This is the port-side buoyancy body of a small unmanned river boat, and it also houses a paddle wheel. Measure x aft from the bow tip, z up from the keel and y outward from the hull's flat side plate. M8 screws come through the plate at (x, z) 700/260, 860/270, 300/130, 580/70, 740/100 and 1765/398, and one more comes up through a tab at x 2100, y 40, whose top is at z 221. The first passes a close round hole and places the body; the other six pass slots along x, in which they slide 8 mm either way as it grows in the sun. The plate has an opening for a vent at 780/292. The wheel has radius 265 and is 180 wide, centred at x 1410, z 300, y 130; it must slide 60 outward for removal. An upper fairing leaves the space below a line from z 299 at the bow, over 671 above the wheel, to 296 at the stern. Stay within y 500 and x 2350. Expect under 1 kN of lift, knocks from stone banks and strong sun. 60 a year.

The body must be hollow, tight and tough, and 60 a year won't pay for an injection tool of this length. I rotationally mould it in HDPE with a 5 mm wall, as one closed shell 2,270 long. The wheel tunnel is a recess in the inboard face, with 2 degrees of draft so that the mould releases. It ends 288 mm out from the plate, which leaves the wheel room to slide off. Its arch has a radius of 308 and is centred above the axle, so the gap opens from at least 35 mm beside the wheel to over 60 above it, and rising litter isn't pinched. General edges are rounded to 12 mm, because powder fills sharp corners badly. Seven 22 mm holes take spin-welded bosses with blind threads, so no screw opens the shell. The mating face stands 3 mm off the plate for the bosses' flanges. A hole tapped M16 x 1.5, drawn plain at 16 mm, takes a membrane vent, as the trapped air swells in the sun.

The part in FreeCAD (millimetres):

```python
"""Port float.

x and z run as in the brief. y = 0 is the boat's middle plane, 500 inboard of the side plate's outer face, and outward is -y.
"""

import math
import FreeCAD as App
import Part
from FreeCAD import Vector

PORT = -1
HALF_GAP = 500
BOSS_FLANGE = 3
BOSS_HOLE = 22
WHEEL_X = 1410
SHELL_FACE = HALF_GAP + BOSS_FLANGE
FLOAT_WALL = 5
DRAFT = 2
EDGE = 12
STERN = 2270
SHEER_BOW, SHEER_STERN = 294, 291
SHEER = [(330, 329, 1500), (935, 339, 150), (1411, 802, 337), (1850, 364, 250)]
SHOULDER_OUT, SHOULDER_DOWN = 62, 55
FLOAT_SIDE = [(0, SHEER_BOW, 16), (0, 150, 60), (450, 0, 600), (1830, 0, 300), (STERN, 235, 30), (STERN, SHEER_STERN, 20), *SHEER[::-1]]  # side view: bow, keel, stern and sheer
FLOAT_PLAN = [(-100, 300, 0), (2400, 300, 0), (2400, 548, 0), (1840, 874, 250), (800, 874, 2500), (400, 822, 650), (-100, 496, 0)]
FAIRING_PLAN = [(-100, 300, 0), (2400, 300, 0), (2400, 551, 0), (1823, 812, 40), (810, 812, 3000), (400, 774, 900), (-100, 496, 0)]
TUNNEL_R = 308
TUNNEL_TOP = 634
TUNNEL_EXIT = 225
TUNNEL_INSET = 24
TUNNEL = [(450, -90, 45), (2330, -90, 40), (2330, TUNNEL_EXIT, 40), (WHEEL_X + TUNNEL_R, TUNNEL_EXIT, 60), (WHEEL_X + TUNNEL_R, TUNNEL_TOP, TUNNEL_R), (WHEEL_X - TUNNEL_R, TUNNEL_TOP, TUNNEL_R), (WHEEL_X - TUNNEL_R, 200, 60)]
FLOAT_BOLTS = [(700, 260), (860, 270), (300, 130), (580, 70), (740, 100), (1765, 398)]  # (x, z) of the screws through the side plate
TAB_X, TAB = 2100, (60, 80)  # carries the float's tail
FLOAT_VENT = (780, 292)
GLAND = 16


def path(corners, inset=0.0, closed=True):
    """Lines through corners (u, v, radius), rounded at each, and moved to their left by inset."""
    n = len(corners)
    points = [Vector(c[0], c[1], 0) for c in corners]
    ways = [(points[(k + 1) % n] - points[k]).normalize() for k in range(n)]
    stops = []
    for k, corner in enumerate(corners):
        before, after = ways[k - 1], ways[k]
        if not closed and k in (0, n - 1):
            before = after = after if k == 0 else before
        turn = math.atan2(before.cross(after).z, before.dot(after))
        left = Vector(0, 0, 1).cross(before + after).normalize()
        apex = points[k] + left * (inset / math.cos(turn / 2))
        radius = corner[2] - math.copysign(1, turn) * inset if len(corner) > 2 and corner[2] else 0
        lead = radius * abs(math.tan(turn / 2))
        crown = apex + left * math.copysign(radius / math.cos(turn / 2) - radius, turn)
        stops.append((apex - before * lead, crown, apex + after * lead) if radius else (apex,))
    # the two quarter circles over the wheel make one arc
    for k in range(n - 1, 0, -1):
        a, b = stops[k - 1], stops[k]
        if len(a) == len(b) == 3 and (b[0] - a[2]).Length < 1e-6:
            stops[k - 1:k + 1] = [(a[0], a[2], b[2])]
    n = len(stops)
    edges = []
    for k, stop in enumerate(stops):
        if len(stop) == 3:
            edges.append(Part.Arc(*stop).toShape())
        if (closed or k < n - 1) and (stops[(k + 1) % n][0] - stop[-1]).Length > 1e-6:
            edges.append(Part.makeLine(stop[-1], stops[(k + 1) % n][0]))
    return edges


def outline(corners, inset=0.0):
    return Part.Face(Part.Wire(path(corners, inset)))


def creases(solid):
    """The edges at which two faces meet at an angle."""
    found = []
    for edge in solid.Edges:
        faces = solid.ancestorsOfType(edge, Part.Face)
        if len(faces) == 2:
            middle = edge.valueAt((edge.FirstParameter + edge.LastParameter) / 2)
            a, b = [f.normalAt(*f.Surface.parameter(middle)) for f in faces]
            if a.cross(b).Length > math.sin(math.radians(5)):
                found.append(edge)
    return found


def side(shape, y):
    """The side view at y: u is x, v is z."""
    return shape.rotated(Vector(0, 0, 0), Vector(1, 0, 0), 90).translated(Vector(0, y, 0))


def walk(edges, part):
    """The point and the direction at a part (0 to 1) of a path's length."""
    rest = part * sum(e.Length for e in edges)
    for edge in edges[:-1]:
        if rest <= edge.Length:
            break
        rest -= edge.Length
    else:
        edge = edges[-1]
    first, last = edge.FirstParameter, edge.LastParameter
    t = first + (last - first) * min(1, rest / edge.Length)
    return edge.valueAt(t), edge.tangentAt(t)


def flank_y(flank, x):
    """The y at x of a flank that runs from stern to bow."""
    edge = next(e for e in flank if e.valueAt(e.LastParameter).x <= x)
    if isinstance(edge.Curve, Part.Circle):
        centre = edge.Curve.Center
        return centre.y + math.sqrt(edge.Curve.Radius ** 2 - (x - centre.x) ** 2)
    a, b = edge.valueAt(edge.FirstParameter), edge.valueAt(edge.LastParameter)
    return a.y + (b.y - a.y) * (x - a.x) / (b.x - a.x)


def pocket(profile, depth_inset, wall):
    """A recess with draft in the inboard face of a shell, which ends depth_inset inside the fairing's flank."""
    depth = 350
    mouth = side(Part.Wire(path(profile, -wall)), SHELL_FACE)
    end = side(Part.Wire(path(profile, depth * math.tan(math.radians(DRAFT)) - wall)), SHELL_FACE + depth)
    tool = Part.makeLoft([mouth, end], True, True)
    fairing = outline(FAIRING_PLAN, depth_inset - wall).translated(Vector(0, 0, -150))
    tool = tool.common(fairing.extrude(Vector(0, 0, 1350)))
    return tool.makeFillet(16 + wall, [e for e in creases(tool) if e.CenterOfMass.y > SHELL_FACE + 1])


def shoulder(wall, count=60):
    """The wedge that bevels a float, from the fairing's foot outward and down; it runs out toward both ends."""
    sheer = path([(-40, SHEER_BOW - 4), *SHEER, (STERN + 40, SHEER_STERN - 7)], closed=False)
    flank = path(FAIRING_PLAN[2:], closed=False)
    marks = []
    for k in range(count + 1):
        at, way = walk(sheer, k / count)
        y = flank_y(flank, at.x) - 8 * max(0, 1 - at.x / 300, (at.x - 2000) / 270)
        marks.append((Vector(at.x, y, at.y), Vector(way.y * SHOULDER_DOWN, SHOULDER_OUT, -way.x * SHOULDER_DOWN)))
    sections = []
    for k, (mark, fall) in enumerate(marks):
        along = marks[min(k + 1, count)][0] - marks[max(k - 1, 0)][0]
        at = mark - along.cross(fall).normalize() * wall
        sections.append(Part.makePolygon([at - fall * 0.25, at + fall * 1.35, at - fall * 0.25 + Vector(0, 120, 0)], True))
    return Part.makeLoft(sections, True, False, False, 8)


def float_body(wall=0):
    """The starboard float as a solid; with a wall, the room inside it."""
    body = side(outline(FLOAT_SIDE, wall), SHELL_FACE + wall).extrude(Vector(0, 400, 0))
    plan = outline(FLOAT_PLAN, wall).translated(Vector(0, 0, -100))
    body = body.common(plan.extrude(Vector(0, 0, 1300)))
    body = body.cut(pocket(TUNNEL, TUNNEL_INSET, wall))
    body = body.makeFillet(EDGE - wall, creases(body))
    return body.cut(shoulder(wall))


def inboard(s, x, y, z):
    return Vector(x, s * y, z), Vector(0, -s, 0)


def float_bosses(s):
    """Bosses are spun in from a jig that rests on the shell's bow and sheer, so the scatter of the moulding drops out."""
    lean, y = math.radians(DRAFT), HALF_GAP + TAB[1] / 2 + 0.3
    return [inboard(s, x, SHELL_FACE, z) for x, z in FLOAT_BOLTS] + [(Vector(TAB_X, s * y, TUNNEL_EXIT - (y - SHELL_FACE) * math.tan(lean)), Vector(0, -s * math.sin(lean), -math.cos(lean)))]


def float_vent(s):
    return inboard(s, FLOAT_VENT[0], SHELL_FACE, FLOAT_VENT[1])


wall = FLOAT_WALL
s = PORT

piece = float_body(0).cut(float_body(wall))
piece = piece.mirror(Vector(0, 0, 0), Vector(0, 1, 0))
for places, d in ((float_bosses(s), BOSS_HOLE), ([float_vent(s)], GLAND)):
    for at, way in places:
        piece = piece.cut(Part.makeCylinder(d / 2, 2 * wall + 2, at - way * (wall + 1), way))

result = piece
Part.show(result)
```
